When a rail cart's battery is dead, a worker reaches under the deck and turns a stub by 60 degrees to free the brake, and needs a handle for that. The stub stands in the middle of a round cover of 52 mm radius; it is 14 mm across with two flats 10 mm apart, which run from 5 to 8.7 mm outside the cover's end, and has an M6 thread in its tip for a screw with an 18 mm washer. Screw heads 4 mm high stand on the cover 36 mm from the axis, the frame passes 121 mm above the axis, and a hand may pull with 150 N; 400 are needed a year.

A flat lever does the job. It is 4 mm thick, slightly more than the flats' 3.7 mm, so the washer clamps the lever and not the stub's tip. Lying 5 mm outside the cover, it passes 1 mm over the screw heads.

It reaches 90 mm from the axis: 38 mm beyond the cover, enough for a grip, and still clear of the frame. The arm is 18 mm wide. A pull of 150 N makes at most 150 × 0.09 = 13.5 N m, or 63 MPa in the 4 × 18 mm section.

Round the stub the lever widens to 28 mm, which leaves at least 6.9 mm beside the hole, and 18 mm fillets lead into the arm. The hole has the stub's two flats with 0.2 mm of play, so the lever can't slip round.

Outline and hole are laser-cut together from mild steel sheet, with no bend.

CAD program (CadQuery, mm):

```python
"""Release lever."""

import cadquery as cq

CAM_D = 14
CAM_FLATS = 10
RELEASE_L = 90
RELEASE_W = 18
RELEASE_T = 4


def cam_flats(play=0):
    """The section of the cam's stub where the lever sits."""
    return (
        cq.Sketch()
        .circle((CAM_D + play) / 2)
        .rect(2 * CAM_D, CAM_FLATS + play, mode="i")
    )


arm = (
    cq.Workplane("XY")
    .center(RELEASE_L / 2, 0)
    .slot2D(RELEASE_L, RELEASE_W)
    .extrude(RELEASE_T)
)

lever = (
    cq.Workplane("XY")
    .circle(CAM_D)
    .extrude(RELEASE_T)
    .union(arm)
    .edges("|Z")
    .edges("<X")
    .fillet(RELEASE_W)
    .cut(cq.Workplane("XY").placeSketch(cam_flats(0.2)).extrude(RELEASE_T))
)

result = lever
```
